A taper roller bearing 30203, on an input shaft that is 17 mm at the bearing and 16 mm at the seal, needs an adjustable stop behind its cup, which also closes the oil room round the shaft. Take the cup's back as zero, and count outward. The cup is 40 mm across, and its opening at the back is 31 mm. The bearing's cage needs 2 mm of free room behind the cup's back, inside 34 mm diameter. The carrier round it has a 40 mm smooth bore up to 5.75 mm, a relief up to 7.75 mm, and an M44×1 thread from there to its end at 14.25 mm. An M3 screw in the carrier, at 11.25 mm, can press on this part from the side. A 16 × 30 × 7 mm shaft seal must be held flush with the outer end. Thrust reaches 1,500 N. The yearly need is 100.

One turned ring does three jobs: it pushes the cup, holds the shaft seal and seals its own outside. I make it from C45 bar, blackened.

The 39.95 mm nose enters the smooth bore and bears on the cup's back. An O-ring groove near its front works in that bore, so oil never reaches the thread. Behind the nose, M44×1 takes the thrust. With a 1 mm pitch, 10° of turn moves the cup by 0.03 mm, fine enough to set preload by feel.

The outer end is bored to 30 mm, 7 mm deep, for the seal. The bore then drops to 27 mm, which leaves a 1.5 mm shoulder as the seal's stop. Two 3 mm spanner holes stand at 18.3 mm radius, in the land between seal seat and thread. They are only 4 mm deep. The ring ends level with the carrier, so nothing sticks out.

At the cup's back the nose is counterbored to 34 mm, 2 mm deep, for the bearing's cage. A plain 27 mm bore would run right up to the cup and leave the cage none of its 2 mm of room, so it could rub there. The counterbore still leaves a 1.4 mm wall under the O-ring groove.

CAD program (CadQuery, mm):

```python
"""Preload ring."""

from math import hypot, radians, tan
import cadquery as cq

RELIEF_W = 2  # thread reliefs
EDGE = 0.3
DRILL_POINT = 140
TAPER_OD = 40
TAPER_T = 13.25
COLLAR_L = 13
COLLAR_FLANGE_T = 4
COLLAR_NOSE = 11
COLLAR_SEAT_END = 6.5  # the cup's seat runs on this far, for the ring's O-ring
COLLAR_END = COLLAR_FLANGE_T + COLLAR_NOSE
CONE_BACK = 0.5 - COLLAR_L  # COLLAR is the carrier; its places count from its flange seat, 0.75 inward of the cup's back
CUP_BACK = CONE_BACK + TAPER_T
GROOVE_W = 2.7
GROOVE_DEPTH = 1.55
RING_D, RING_L, RING_BORE, RING_HOLE_R = 44, COLLAR_END - CUP_BACK, 27, 18.3
RING_GROOVE_Z = 2.6
CAGE_ROOM_D, CAGE_ROOM = 34, 2  # counterbore in the nose, where the bearing's cage runs free
SPANNER_HOLE, SPANNER_DEPTH = 3, 4
INPUT_SEAL_OD = 30
SEAL_W = 7


def stepped(start, steps, bore=False):
    """(radius, z) points of a stepped shaft or bore. Each step is (diameter, where it ends, chamfer on its free edges)."""
    way, points = -1 if bore else 1, []
    for k, (d, end, c) in enumerate(steps):
        for z, other, along in ((start, k - 1, 1), (end, k + 1, -1)):
            rise = way * (d - steps[other][0]) / 2 if 0 <= other < len(steps) else c
            size = min(c, rise)
            corner = [(d / 2 - way * size, z), (d / 2, z + along * size)][::along] if size > 0 else [(d / 2, z)]
            points += [p for p in corner if not points or hypot(p[0] - points[-1][0], p[1] - points[-1][1]) > 1e-6]
        start = end
    return points


def outline(start, outside, inside):
    """The half section of a turned piece."""
    return stepped(start, outside) + stepped(start, inside, bore=True)[::-1]


def turned(points):
    return cq.Workplane("XZ").polyline(points).close().revolve(360, (0, 0, 0), (0, 1, 0))


def drilled(d, depth):
    """A blind hole that ends in the drill's point."""
    point = d / 2 / tan(radians(DRILL_POINT / 2))
    return turned([(0, 0), (d / 2, 0), (d / 2, -depth), (0, -depth - point)])


def ring_groove(d, z):
    return [(d, z - GROOVE_W / 2, 0.2), (d - 2 * GROOVE_DEPTH, z + GROOVE_W / 2, 0)]


COLLAR_THREAD_START = COLLAR_SEAT_END + RELIEF_W
RING_FIT, RING_NOSE = TAPER_OD - 0.05, COLLAR_THREAD_START - CUP_BACK
RING_OUTLINE = outline(0, [(RING_FIT, 0.8, EDGE), *ring_groove(RING_FIT, RING_GROOVE_Z), (RING_FIT, RING_NOSE, 0.2),
                           (RING_D, RING_L, 0.7)],
                       [(CAGE_ROOM_D, CAGE_ROOM, EDGE), (RING_BORE, RING_L - SEAL_W, EDGE), (INPUT_SEAL_OD, RING_L, 0.5)])


def make_preload_ring():
    ring = turned(RING_OUTLINE)
    for x in (RING_HOLE_R, -RING_HOLE_R):
        ring = ring.cut(drilled(SPANNER_HOLE, SPANNER_DEPTH).translate((x, 0, RING_L)))
    return ring


result = make_preload_ring()
```
